- Seals a non-return ball in a pump, and seals the joint between the two castings that clamp it.
- Datum: its underside.
- It lies in a round metal recess, 60.5 mm across and 8 mm deep once the castings meet. The metal above it has a 51 mm opening for the ball.
- Liquid comes up through a 28 mm passage in line with it.
- Ball: rubber, 40 mm, lifting 8 mm and dropping from above about 200 times a minute and guided to within about 1 mm of centre.
- Pressure: 7 bar from above on the closed ball, and 7 bar trying to escape outwards at the joint.
- Oil, sludge and dirty water with grains up to 4 mm.
- Customers replace it themselves.
- 20,000 a year; four go in each pump.

Two seals in one ring: nitrile rubber does both and stands oil. It is compression moulded, 60 mm outside and 9 mm high. Clamping it to 8 mm squeezes it by 11%, which seals the joint on both flat faces.

The bore is 28 mm, the same as the passage. Its upper edge is a 45° cone 3 mm high. The 40 mm ball touches low on that cone, at a radius of about 14.1 mm, so a ball arriving slightly off centre slides down into place. Shut against 7 bar it presses with π × 14.1² × 0.7 = 440 N.

The recess leaves only 0.25 mm round the outside, so metal backs the ring against bursting outwards. The metal above bears only outside radius 25.5, so the squeeze displaces just π × (30² - 25.5²) × 1 = 0.8 cm³ of rubber, and that gap can take nearly half of it. The bore narrows little, and 4 mm grains still pass.

The ring fits the recess either way up, and customers fit it themselves. Upside down, the ball sits on the square edge, 3 mm higher, and lifts only 5 mm instead of 8. That leaves a gap of √(19.3² + 14²) - 20 = 3.8 mm, in which 4 mm grains jam. So the upper face carries the word TOP, in letters 5 mm high and sunk 0.5 mm, between radii 18 and 25, where no metal bears on it.

The part in CadQuery (millimetres):

```python
"""Seat."""

import cadquery as cq

SEAT_D = 60
SEAT_BORE = 28
SEAT_H = 9
SEAT_CONE = 3
MARK_R = 21  # middle of the word TOP, inside the metal that bears on the upper face
MARK_DEPTH = 0.5
MARK_STROKES = [  # x, y, width and height, from the middle of the word
    (-4.6, 2.1, 3.4, 0.8), (-4.6, 0, 0.8, 5),  # T
    (-1.3, 0, 0.8, 5), (1.3, 0, 0.8, 5), (0, 2.1, 3.4, 0.8), (0, -2.1, 3.4, 0.8),  # O
    (3.3, 0, 0.8, 5), (4.6, 2.1, 3.4, 0.8), (4.6, -0.3, 3.4, 0.8), (5.9, 0.9, 0.8, 3.2),  # P
]


def make_seat():
    r, bore = SEAT_D / 2, SEAT_BORE / 2
    seat = (
        cq.Workplane("XY")
        .circle(r)
        .circle(bore)
        .extrude(SEAT_H)
        .faces(">Z")
        .edges(cq.selectors.RadiusNthSelector(0))
        .chamfer(SEAT_CONE)
    )
    for x, y, width, height in MARK_STROKES:
        stroke = cq.Workplane("XY", origin=(x, MARK_R + y, SEAT_H - MARK_DEPTH))
        seat = seat.cut(stroke.box(width, height, 2 * MARK_DEPTH, centered=(True, True, False)))
    return seat


result = make_seat()
```
